The base carries a welding robot on its upright first axis. Datum: floor centre, x forward, z up.

- Plinth: four M24 anchors on a 540 mm square, 20 mm pins at y ±298.
- Reducer: body Ø320, 75 deep, seated at z 480 with 32 M10 on Ø346; its drain hangs 26 lower, and an 8 mm hose runs from it to an M16 × 1.5 valve at x −259, z 110.
- Cable trunk: 57.5 mm thick, rolls round the axis at radius 217, z 40 to 420, within a hand's reach. One M8 clamps it to the base's floor at radius 214, 250° round from x. It leaves through a box at x −272, z 258 (M6 on 244 × 150). In the box, screwed to the same face, are the cable entry (M5 on 112 × 110 round y −55), a circuit board (M3 on 90 × 120 round y 68) and the earth screw (M5 at y −60, z 330).
- Stop lever: 20 mm pivot at x −278, z 376. Its two buffer blocks, at y ±153, z 417, bring 100 kN each; each has two M12 and two 16 mm dowels.
- Column: turns above z 533; a cone under it sweeps radii 282 to 322 down to z 484. Its zeroing gauge feels for a 6 mm notch in the drum's rim, at radius 267, 55° round from x.

Crash moments: 25,000 N m tilting, 20,000 twisting. We build 100 a year.

Two nested walls settle the shape. An inner pedestal, 177 mm in radius with an 11 mm wall, carries the reducer; an outer drum, 260 mm in radius with a 10 mm wall, guards the trunk. The ring between them is 250 − 177 = 73 mm wide, so the 57.5 mm trunk can roll.

At 100 a year I choose ductile iron, sand-cast on its side. A weldment would need two rolled shells and stress relief.

The foot is 660 mm across and thins from 26 to 19 mm away from the parting, which gives the draft. In a crash along the diagonal, one anchor sees about 25,000/0.76 = 33 kN.

Behind the buffer blocks a pad 400 mm wide has a 32 mm wall, so the M12 threads run right through. It ends at z 468, under the cone. The drum's top at z 526 stays 7 mm below the column. A 150 × 130 mm hatch lets a hand reach the trunk. The underside is machined first, then the reducer seat and the stop pad.

CAD program (CadQuery, mm):

```python
"""Base frame."""

import math
import cadquery as cq

PITCH = {3: 0.5, 5: 0.8, 6: 1, 10: 1.5}
LEAD = 0.5  # lead-in chamfer

GEAR_PCD, GEAR_SCREWS, GEAR_SCREW, GEAR_BODY_D = 346, 32, 10, 320
FOOT_MID, FOOT_CORNER, FOOT_ROUND, FOOT_T, FOOT_EDGE_T = 330, 318, 55, 26, 19
ANCHOR_SQUARE, ANCHOR_D = 540, 26
DRUM_R, BAND_R, BAND_Z, DRUM_TOP, DRUM_WALL = 260, 272, 368, 526, 10
FLOOR_T, PEDESTAL_R, PEDESTAL_WALL, COLLAR_R, COLLAR_T = 14, 177, 11, 189, 38
A1_SEAT_Z = 480
BOX_PAD_X, BOX_Z = -272, 258
BOX_W = 280
BOX_H = 180
WINDOW_W, WINDOW_H, WINDOW_Y = 110, 110, -55
ENTRY_SCREWS = (112, 110)
RDC_W, RDC_H, RDC_Y = 100, 130, 68
HATCH_ANGLE = 245
HATCH_Z = 125
HATCH_W = 150
HATCH_H = 130
HATCH_SPAN = 44
DRAIN_Z = 110
TOGGLE_X, TOGGLE_Z, TOGGLE_PAD = -278, 376, (400, 118, 32)  # A1's trailing stop: its pivot; width, height and wall of its pad
TOGGLE_L = 142
TOGGLE_HUB_R = 24
TOGGLE_TIP_R = 12
TOGGLE_BUFFER_AT = 92
PIVOT_D = 20
LOOP_R = 217
STOP_CONE_ANGLE = 30
STOP_BLOCK = (56, 70, 62)
STOP_DOWEL = (16, 40)
BUFFER_H = 70
NOTCH_D = 6


def facing(origin, normal, x=(1, 0, 0)):
    """A place whose z looks along normal."""
    return cq.Location(cq.Plane(origin, x, normal))


def shift(x, y, z=0):
    return cq.Location((x, y, z))


def turn(angle):
    return cq.Location((0, 0, 0), (0, 0, 1), angle)


def spots(face, points):
    return [face * shift(*p) for p in points]


def corners(face, w, h):
    return spots(face, [(-w / 2, -h / 2), (w / 2, -h / 2), (w / 2, h / 2), (-w / 2, h / 2)])


def on_barrel(centre, radius, angle, along):
    return centre * turn(angle) * facing((radius, 0, along), (1, 0, 0), (0, 1, 0))


def oblong(w, h, radius):
    return cq.Sketch().rect(w, h).vertices().fillet(radius)


def spun(points):
    """A section of (radius, z) or (radius, z, corner radius), revolved about z."""
    wire = cq.Wire.makePolygon([cq.Vector(p[0], 0, p[1]) for p in points], close=True)
    face = cq.Face.makeFromWires(wire)
    for p in points:
        if len(p) > 2:
            corner = cq.Vector(p[0], 0, p[1])
            nearest = min(face.Vertices(), key=lambda v: (v.Center() - corner).Length)
            face = face.fillet2D(p[2], [nearest])
    return cq.Workplane("XZ").add(face.outerWire()).toPending().revolve(360, (0, 0, 0), (0, 1, 0))


def pad(at, w, h, depth, radius=8, lean=4):
    """A cast pad that widens from its face down into the casting."""
    grow = depth * math.tan(math.radians(lean))
    top = oblong(w, h, radius)
    bottom = oblong(w + 2 * grow, h + 2 * grow, radius + grow).moved(shift(0, 0, -depth))
    return cq.Workplane(cq.Plane(at)).placeSketch(top, bottom).loft(ruled=True)


# Holes: each place lies at a mouth and looks out of the metal
def cutters(at, *line):
    cutter = spun([(0, line[0][1]), *line, (0, line[-1][1])]).val()
    return [cutter.moved(place) for place in at]


def plain(at, d, depth):
    return cutters(at, (d / 2, 0.5), (d / 2, -depth))


def tapped(at, m, depth):
    """A blind thread is drilled three pitches deeper."""
    r, pitch = m / 2, PITCH[m]
    return cutters(at, (r, 0.5), (r, -depth), (r - pitch / 2, -depth), (r - pitch / 2, -depth - 3 * pitch))


def fit(at, d, depth):
    """An H7 seat with a lead-in."""
    r = d / 2
    return cutters(at, (r + LEAD, 0.5), (r + LEAD, 0), (r, -LEAD), (r, -depth))


A1_SEAT = shift(0, 0, A1_SEAT_Z)
BOX_SEAT = facing((BOX_PAD_X, 0, BOX_Z), (-1, 0, 0), (0, 1, 0))
BOX_SCREWS, RDC_SCREWS, EARTH_AT = (244, 150), (RDC_W - 10, RDC_H - 10), (-60, -72)
LOOP_START = 250  # degrees round the base at which the A1 loop is clamped
FLOOR_CLAMP = turn(LOOP_START) * facing((LOOP_R - 3, 0, 0), (0, 0, -1))
A1_NOTCH = turn(55) * shift(BAND_R - DRUM_WALL / 2, 0, DRUM_TOP)
DRAIN_SEAT = facing((1 - DRUM_R, 0, DRAIN_Z), (-1, 0, 0), (0, 1, 0))
HATCH = shift(0, 0, HATCH_Z) * turn(HATCH_ANGLE)
HATCH_SCREWS = [on_barrel(HATCH, DRUM_R, side * (HATCH_SPAN / 2 - 2.5), z) for side in (1, -1) for z in (-55, 55)]
TOGGLE_SEAT = facing((TOGGLE_X, 0, TOGGLE_Z), (-1, 0, 0), (0, -1, 0))
TOGGLE_FACE = TOGGLE_SEAT * shift(0, TOGGLE_PAD[1] / 2 - TOGGLE_HUB_R - 2)
TOGGLE_TAPER = math.degrees(math.asin((TOGGLE_HUB_R - TOGGLE_TIP_R) / TOGGLE_L))
TOGGLE_SWING = STOP_CONE_ANGLE - TOGGLE_TAPER  # to each side; on its buffer, the lever's flank lies along the cone
A1_BLOCKS = [
    TOGGLE_SEAT
    * turn(side * (TOGGLE_TAPER - TOGGLE_SWING))
    * shift(side * (TOGGLE_HUB_R + BUFFER_H + STOP_BLOCK[1] / 2), TOGGLE_BUFFER_AT)
    * turn(90 * side)
    for side in (1, -1)
]
BLOCK_SCREWS = [p for at in A1_BLOCKS for p in spots(at, [(-13, -17), (13, 17)])]
BLOCK_DOWELS = [p for at in A1_BLOCKS for p in spots(at, [(13, -17), (-13, 17)])]
CASE_RING = [A1_SEAT * turn((k + 0.5) * 360 / GEAR_SCREWS) * shift(GEAR_PCD / 2, 0) for k in range(GEAR_SCREWS)]

BASE_HOLES = {
    "reducer seat": fit([A1_SEAT], GEAR_BODY_D, COLLAR_T + 9),
    "reducer threads": tapped(CASE_RING, GEAR_SCREW, 24),
    "anchor holes": plain(corners(facing((0, 0, 0), (0, 0, -1)), ANCHOR_SQUARE, ANCHOR_SQUARE), ANCHOR_D, FOOT_T + 1),
    "locating pins": fit([facing((0, y, 0), (0, 0, -1)) for y in (-298, 298)], 20, 16),
    "box threads": tapped(corners(BOX_SEAT, *BOX_SCREWS), 6, 12),
    "board threads": tapped(corners(BOX_SEAT * shift(RDC_Y, 0), *RDC_SCREWS), 3, 6),
    "entry threads": tapped(corners(BOX_SEAT * shift(WINDOW_Y, 0), *ENTRY_SCREWS), 5, 10),
    "earth thread": tapped([BOX_SEAT * shift(*EARTH_AT)], 5, 10),
    "clamp thread": plain([FLOOR_CLAMP], 8, FLOOR_T + 1),
    "zero notch": cutters([A1_NOTCH], (NOTCH_D / 2 + 1, 1), (0.1, 0.1 - NOTCH_D / 2)),
    "stop threads": plain(BLOCK_SCREWS, 12, TOGGLE_PAD[2] + 1),
    "stop dowels": fit(BLOCK_DOWELS, STOP_DOWEL[0], STOP_DOWEL[1] / 2 + 1),
    "pivot seat": fit([TOGGLE_SEAT], PIVOT_D, DRUM_WALL - DRUM_R - TOGGLE_X + 1),
    "drain thread": cutters([DRAIN_SEAT], (12, 3), (12, 0), (8, 0), (8, -DRUM_WALL - 1)),
    "drain way": plain([facing((-PEDESTAL_R, 0, DRAIN_Z), (-1, 0, 0), (0, 1, 0))], 12, PEDESTAL_WALL + 1),
    "hatch threads": plain(HATCH_SCREWS, 5, DRUM_WALL + 1),
}


def base_body():
    foot = (
        cq.Workplane("XY")
        .polyline([
            (FOOT_MID, 0), (FOOT_CORNER, FOOT_CORNER), (0, FOOT_MID), (-FOOT_CORNER, FOOT_CORNER),
            (-FOOT_MID, 0), (-FOOT_CORNER, -FOOT_CORNER), (0, -FOOT_MID), (FOOT_CORNER, -FOOT_CORNER),
        ])
        .close()
        .extrude(FOOT_T)
        .edges("|Z")
        .filter(lambda e: abs(e.Center().x) > 1 and abs(e.Center().y) > 1)
        .fillet(FOOT_ROUND)
    )
    # the foot thins away from the parting
    roof = (
        cq.Workplane("XZ")
        .polyline([(-FOOT_MID, 0), (FOOT_MID, 0), (FOOT_MID, FOOT_EDGE_T), (0, FOOT_T), (-FOOT_MID, FOOT_EDGE_T)])
        .close()
        .extrude(FOOT_MID, both=True)
    )
    drum = spun([
        (0, 1), (DRUM_R + 24, 1), (DRUM_R + 24, 14), (DRUM_R, 30, 22), (DRUM_R, BAND_Z - 10, 8),
        (BAND_R, BAND_Z, 6), (BAND_R, DRUM_TOP), (0, DRUM_TOP),
    ])
    return (
        foot.intersect(roof)
        .union(drum)
        .union(pad(BOX_SEAT * shift(0, -10), BOX_W - 12, BOX_H + 12, 64, 12))
        .union(pad(TOGGLE_FACE, *TOGGLE_PAD[:2], 124, 16, 2))
    )


def base_rooms():
    """The ring in which the cable loop rolls, and the inside of the pedestal."""
    drum, band, bore, under = DRUM_R - DRUM_WALL, BAND_R - DRUM_WALL, PEDESTAL_R - PEDESTAL_WALL, A1_SEAT_Z - COLLAR_T
    loop = spun([
        (PEDESTAL_R, FLOOR_T, 8), (drum, FLOOR_T, 8), (drum, BAND_Z - 4, 8), (band, BAND_Z + 8, 8),
        (band, DRUM_TOP + 60), (COLLAR_R, DRUM_TOP + 60), (COLLAR_R, under, 8), (PEDESTAL_R, under - 24, 8),
    ])
    core = cq.Workplane("XY").circle(drum - 10).extrude(DRUM_TOP)
    box_room = pad(BOX_SEAT * shift(0, 0, -18), BOX_W - 44, BOX_H - 36, 40, 12)
    toggle_room = pad(TOGGLE_FACE * shift(0, 0, -TOGGLE_PAD[2]), TOGGLE_PAD[0] - 28, TOGGLE_PAD[1] - 28, 90, 10, 2)
    loop = loop.union(box_room.cut(core)).union(toggle_room.cut(core))
    collar = GEAR_BODY_D / 2 - 4
    pedestal = spun([
        (0, -60), (bore, -60), (bore, under - 12, 8), (collar, under, 4), (collar, DRUM_TOP + 60), (0, DRUM_TOP + 60),
    ])
    return loop, pedestal


loop_room, pedestal_room = base_rooms()
seat_room = cq.Workplane("XY", origin=(0, 0, A1_SEAT_Z)).circle(COLLAR_R + 5).extrude(DRUM_TOP)
window = (
    cq.Workplane(cq.Plane(BOX_SEAT * shift(WINDOW_Y, 0)))
    .placeSketch(oblong(WINDOW_W, WINDOW_H, 25))
    .extrude(-24)
)
hatch = (
    cq.Workplane(cq.Plane(on_barrel(HATCH, DRUM_R + 1, 0, 0)))
    .placeSketch(oblong(HATCH_W, HATCH_H, 25))
    .extrude(-31)
)

base = base_body().cut(loop_room).cut(pedestal_room).cut(seat_room).cut(window).cut(hatch)
holes = [cutter for group in BASE_HOLES.values() for cutter in group]

result = cq.Workplane(obj=base.val().cut(*holes).clean())
```
